Cable grooves and a spar slot lie open in the flat foam belly of a small aircraft that lands on grass. Close and protect them, left and right: 600 pieces a year.

Left half, x outboard and y aft. The leading edge runs from (0, 5) to (234, 64.5), and the belly is flat from 7 mm behind it. Grooves lie behind the battery frame, out to the radio and on to the aerial; this last one is 3.6 mm wide and has its round end at x = 228.8, y = 114.9. The right half has one more, which runs forward at x = 150 to 8.2 mm behind the leading edge. The spar slot is at y = 124. Servo-arm openings begin at y = 135.7.

Keep clear of:
- battery frame, flush, 96.8 x 60.4 mm, corners 3, centre (87.9, 66.3), turned 14.3°
- radio cover, 37 mm square with 7 mm wide ears to 50 mm overall, centre (182, 81.3), turned 14.3°
- pod, half width 33 at y = 75, 32 at y = 105 and 26 at y = 130, with a 7 mm ear at (34.5, 112)
- aerial plug, 3.4 mm, at (230, 112), on the left half only, where its flush base fills the end of the aerial's groove
- joint rib from x = 233.

Mass matters.

This is a skin that only has to bridge narrow grooves and take scuffs, so it is 0.1 mm PET film, glued on. PET is tough, takes no water and adds almost no weight. A laser cuts the outline and all openings at once. Because the film is flat and has no right or wrong face, the same outline turned over covers the right half. That half has no aerial plug and no base to fill the groove's end, though, and there the plug's slot would overlap the end of the aerial's groove by 0.6 mm and leave it open. So the laser leaves this slot out of the right half's 300 pieces a year, which the program builds with AERIAL_SLOT = False. Their film runs on 4.2 mm past the groove's end, to the rib.

Outboard of the battery, the front edge runs 7.5 mm behind the leading edge, which keeps the film off the curve where it would lift. The rear edge at y = 132 covers the spar slot and stops 3.7 mm ahead of the servo-arm openings. Outboard it ends at the rib, x = 233.

The battery opening follows the flush frame exactly, so no foam edge is left bare behind the frame or outboard of it. In front of the frame, and inboard of it ahead of y = 75, there is no groove to cover, and the foam stays bare. The radio opening is 0.3 mm larger all round, because that cover comes off. Slots 9 mm wide at the pod's ear and, on the left half, 6 mm wide at the aerial plug clear both.

The part in CadQuery (millimetres):

```python
"""Belly film. Covers the grooves of one half of the centre wing."""

import math
import cadquery as cq

JOINT = 234  # from the centre line to the seam of each tip
SHEET = 1  # laminate of ribs and horns
ROOT_NOSE = 5
JOINT_NOSE = 64.5
NOSE_RUN = 7
PRINT_PLAY = 0.3
RADIO_X = 182
RADIO_BACK = 30
HATCH = (37, 37, 0.5)
HATCH_EAR = 21.5
HARD_D = 7
FILM, FILM_BACK, FILM_IN = 0.1, 132, 27  # wear film on the belly
PACK_X = 88.5
PACK_BACK = 36.5
PACK = (94, 50.5, 8.9)
APRON = 4.5
DOCK_GAP = 0.4
DOCK_SWING = 0.6
DOCK_RAIL = 2.2
DOCK_SIDE = 1
HULL = [(18, 15, -21, 3, 3.5, 2.4), (26, 20.5, -35, 3, 4, 2.8), (36, 25.5, -50, 3, 5, 3), (52, 30.5, -60, 3, 5, 3.3), (75, 33, -62, 3, 5, 3.5), (105, 32, -60, 3, 5, 3.8),
        (130, 26, -40, 4, 6, 3.4), (155, 24.5, -26.5, 3.8, 9, 3), (180, 22, -24.5, 2.4, 9, 3), (205, 17.5, -24.5, 0.8, 7, 3), (224, 14, -24.5, 0.5, 4, 2.8)]
POD_EARS = [(30, 37), (34.5, 112)]
AERIAL_AT = (230, 112)
AERIAL_SLOT = True  # False for the right half: it has no aerial plug, and the slot would open its groove
LE_SWEEP = math.atan2(JOINT_NOSE - ROOT_NOSE, JOINT)
PACK_TAIL = PACK[1] / 2 + APRON
DOCK_FRONT, DOCK_BACK = -PACK[1] / 2 - DOCK_GAP, PACK_TAIL + DOCK_SWING  # its opening


def mix(a, b, t):
    return a + (b - a) * t


def nose_at(x):
    return mix(ROOT_NOSE, JOINT_NOSE, abs(x) / JOINT)


def behind_nose(x, back):
    """A plane behind the leading edge, with its x along that edge."""
    return cq.Plane(origin=(x, nose_at(x) + back, 0), xDir=(math.cos(LE_SWEEP), math.sin(LE_SWEEP), 0), normal=(0, 0, 1))


def front(x):
    return (x, nose_at(x) + NOSE_RUN + 0.5)


pack_place = behind_nose(PACK_X, PACK_BACK)
radio_place = behind_nose(RADIO_X, RADIO_BACK)
corner = pack_place.toWorldCoords((PACK[0] / 2, -PACK[1] / 2, 0))
rim = [(half + 1, y) for y, half, *_ in HULL[4:6]]

dock = (
    cq.Workplane(pack_place)
    .center(0, (DOCK_FRONT + DOCK_BACK) / 2)
    .box(PACK[0] + 2 * (DOCK_GAP + DOCK_SIDE), DOCK_BACK - DOCK_FRONT + 2 * DOCK_RAIL, 2 * FILM)
    .edges("|Z")
    .fillet(3)
)
hatch = (
    cq.Workplane(radio_place)
    .box(HATCH[0] + 2 * PRINT_PLAY, HATCH[1] + 2 * PRINT_PLAY, 2 * FILM)
    .edges("|Z")
    .fillet(4 + PRINT_PLAY)
)
hatch_ears = (
    cq.Workplane(radio_place)
    .slot2D(2 * HATCH_EAR + HARD_D + 2 * PRINT_PLAY, HARD_D + 2 * PRINT_PLAY)
    .extrude(FILM, both=True)
)
pod_ears = cq.Workplane("XY").pushPoints(POD_EARS).slot2D(4 + HARD_D + 2, HARD_D + 2).extrude(FILM, both=True)

film = (
    cq.Workplane("XY")
    .polyline([
        (corner.x - 3, corner.y + 6),
        front(corner.x - 1),
        front(JOINT - SHEET),
        (JOINT - SHEET, FILM_BACK),
        (FILM_IN, FILM_BACK),
        *rim[::-1],
        (rim[0][0] + 6, rim[0][1]),
    ])
    .close()
    .extrude(FILM / 2, both=True)
    .cut(dock)
    .cut(hatch)
    .cut(hatch_ears)
    .cut(pod_ears)
)
if AERIAL_SLOT:
    film = film.cut(cq.Workplane("XY").center(AERIAL_AT[0] + 2, AERIAL_AT[1]).slot2D(4 + 6, 6).extrude(FILM, both=True))

result = film
```
